A sewing head's motor drives its main shaft by a toothed belt behind an upright plate. The belt needs a cover that keeps fingers and lint out.

- Datum: the main shaft's axis on the plate's rear face, seen from behind. The motor's axis is at (60, 86), 105 mm away.
- The plate is rounded 45 mm about both axes, and the cover should not stand out beyond it.
- Pulleys end 22 mm from the plate. Washers of the motor's screws reach 41 mm from its axis.
- The 15 mm main shaft passes out through the cover to a handwheel.
- M4 threads in the plate at (-1, 65) and (61, 21).
- It comes off whenever the belt is tensioned.
- Oil mist; the cover is in plain sight on a painted machine. 40 a year.

Forty a year will not pay for a mould, and a welded sheet box with two round ends is a lot of handwork. Nylon powder printing needs no tool and makes the shape in one piece, so this is PA12, painted like the head.

The outline follows the plate, 45 mm round both axes. With a 2.5 mm wall, 42.5 mm remain inside, enough for the washers that reach 41. The cover is 28 mm high, which leaves 3.5 mm over the pulleys under a 2.5 mm roof.

Two 10 mm pillars stand at the plate's threads and merge with the side walls. The screws press on these pillars and don't bend the roof. The shaft's hole is 18 mm, a gap of 1.5 mm all round. I round the outer edge by 4 mm, since hands go there to turn the wheel.

CAD program (FreeCAD, mm):

```python
"""Belt cover."""

import math
import FreeCAD as App
import Part
from FreeCAD import Vector

CLEAR = {3: 3.4, 4: 4.5, 5: 5.5, 6: 6.6, 8: 9, 10: 11}
MAIN_Z = 180
MAIN_D = 15
MOTOR_SPAN = 105
MOTOR_LEAN = 125
MOTOR_PLATE_R = 45
MOTOR_AT = (MOTOR_SPAN * math.cos(math.radians(MOTOR_LEAN)), MAIN_Z + MOTOR_SPAN * math.sin(math.radians(MOTOR_LEAN)))
BELT_COVER_H, BELT_COVER_WALL = 28, 2.5
BELT_COVER_SCREWS = [(MOTOR_AT[0] / 2 + s * 31, (MAIN_Z + MOTOR_AT[1]) / 2 + s * 22) for s in (-1, 1)]


def pear(r0, r1, length, angle=0):
    """Two circles and their tangents; the first lies on the origin."""
    s = (r0 - r1) / length
    c = math.sqrt(1 - s * s)
    a, b = Vector(r0 * s, r0 * c, 0), Vector(r0 * s, -r0 * c, 0)
    d, e = Vector(length + r1 * s, -r1 * c, 0), Vector(length + r1 * s, r1 * c, 0)
    wire = Part.Wire([
        Part.Arc(a, Vector(-r0, 0, 0), b).toShape(),
        Part.LineSegment(b, d).toShape(),
        Part.Arc(d, Vector(length + r1, 0, 0), e).toShape(),
        Part.LineSegment(e, a).toShape(),
    ])
    return Part.Face(wire).rotated(Vector(0, 0, 0), Vector(0, 0, 1), angle)


def level(points, z):
    return [Vector(x, y, z) for x, y in points]


def from_main(points):
    """Points of the head's xz plane, as seen from behind the main shaft."""
    return [(-x, z - MAIN_Z) for x, z in points]


h, wall, inside = BELT_COVER_H, BELT_COVER_WALL, MOTOR_PLATE_R - BELT_COVER_WALL
screws = level(from_main(BELT_COVER_SCREWS), 0)

part = pear(MOTOR_PLATE_R, MOTOR_PLATE_R, MOTOR_SPAN, 180 - MOTOR_LEAN).extrude(Vector(0, 0, h))
part = part.makeFillet(4, [e for e in part.Edges if e.CenterOfMass.z > h - 0.01])
part = part.cut(pear(inside, inside, MOTOR_SPAN, 180 - MOTOR_LEAN).extrude(Vector(0, 0, h - wall)))
part = part.fuse([Part.makeCylinder(10 / 2, h - 1, p) for p in screws]).removeSplitter()

holes = [Part.makeCylinder(CLEAR[4] / 2, h, p) for p in screws]
holes.append(Part.makeCylinder((MAIN_D + 3) / 2, h))
part = part.cut(holes)

result = part
Part.show(result)
```
